One of two parallel links that carry a gripper finger, this part swings from −9° to 39° between two side plates 26 mm apart. Its frame pivot is a fixed 5 mm pin, on which it runs in two plain bushes, 7 mm outside and 8 mm long. The finger, 18 mm thick, turns on a second 5 mm pin 55 mm away; that pin runs in the finger, so it must be fast here. When shut, the finger's body reaches 18 mm from its pin back toward the frame pivot. A palm block stands 6.3 mm from the frame pivot's axis, on the side to which the link leans when shut; it reaches 2 mm past that axis toward the finger, and its corners are rounded to 1 mm. The link is pulled with up to 210 N, and the load in the jaws also pushes it sideways. At full opening its flank meets a stop pin 14 mm up the link. 2,000 a year.

Sideways load decides the shape: the link is as wide as the frame allows. At 25.8 mm it has 0.2 mm of play between the plates, and its two bushes sit far apart on the pin. It is milled from 6061 bar in two set-ups and anodised black.

Seen from the side it is a plain bar with 5.5 mm end radii. That leaves 2 mm of metal round the 7 mm bush bore and 0.8 mm to the palm block with the link upright. When the link leans in to −9°, its flank comes within 0.55 mm of the block's corner, and still clears it. The straight flank also gives the stop pin a flat to meet.

A side cutter opens a fork for the finger, 18.4 mm wide and 20 mm deep from the pin. The shut finger reaches 18 mm into it, so 2 mm remain. Each prong is 3.7 mm thick. Beside the pin they carry 210 / (2 × 3.7 × 6) = 4.7 MPa. The pin is pressed into 4.98 mm holes.

The part in build123d (millimetres):

```python
"""Inner link."""

import math
from build123d import *

TIGHT = 0.02
LINK_LENGTH = 55
EYE_R = 5.5
FINGER_T = 18
INNER_T = 25.8
FORK_PLAY = 0.4
FORK_DEPTH = 20
PIVOT_D = 5
PIVOT_BUSH_D = 7


def drill(places, d, depth):
    """Holes into the piece in hand, each down the -z of its place."""
    with Locations(*places):
        Cylinder(d / 2, depth, align=(Align.CENTER, Align.CENTER, Align.MAX), mode=Mode.SUBTRACT)


def level(points, z, down=False):
    """Places at one height; down turns them over."""
    return [Pos(x, y, z) * Rot(180 * down, 0, 0) for x, y in points]


def bar(a, b, r):
    """A round-ended bar from a to b, into the sketch in hand."""
    with Locations(((a[0] + b[0]) / 2, (a[1] + b[1]) / 2)):
        SlotCenterToCenter(math.dist(a, b), 2 * r, rotation=math.degrees(math.atan2(b[1] - a[1], b[0] - a[0])))


LINK_EYES = [(0, 0), (0, LINK_LENGTH)]


def inner_link_outline():
    with BuildSketch(mode=Mode.PRIVATE) as outline:
        bar(*LINK_EYES, EYE_R)
    return outline.sketch


with BuildPart() as link:
    extrude(inner_link_outline(), amount=INNER_T / 2, both=True)
    with Locations(LINK_EYES[1]):
        Box(20, 2 * FORK_DEPTH, FINGER_T + FORK_PLAY, mode=Mode.SUBTRACT)
    drill(level(LINK_EYES[:1], INNER_T / 2), PIVOT_BUSH_D, INNER_T)
    drill(level(LINK_EYES[1:], INNER_T / 2), PIVOT_D - TIGHT, INNER_T)

result = link.part
```
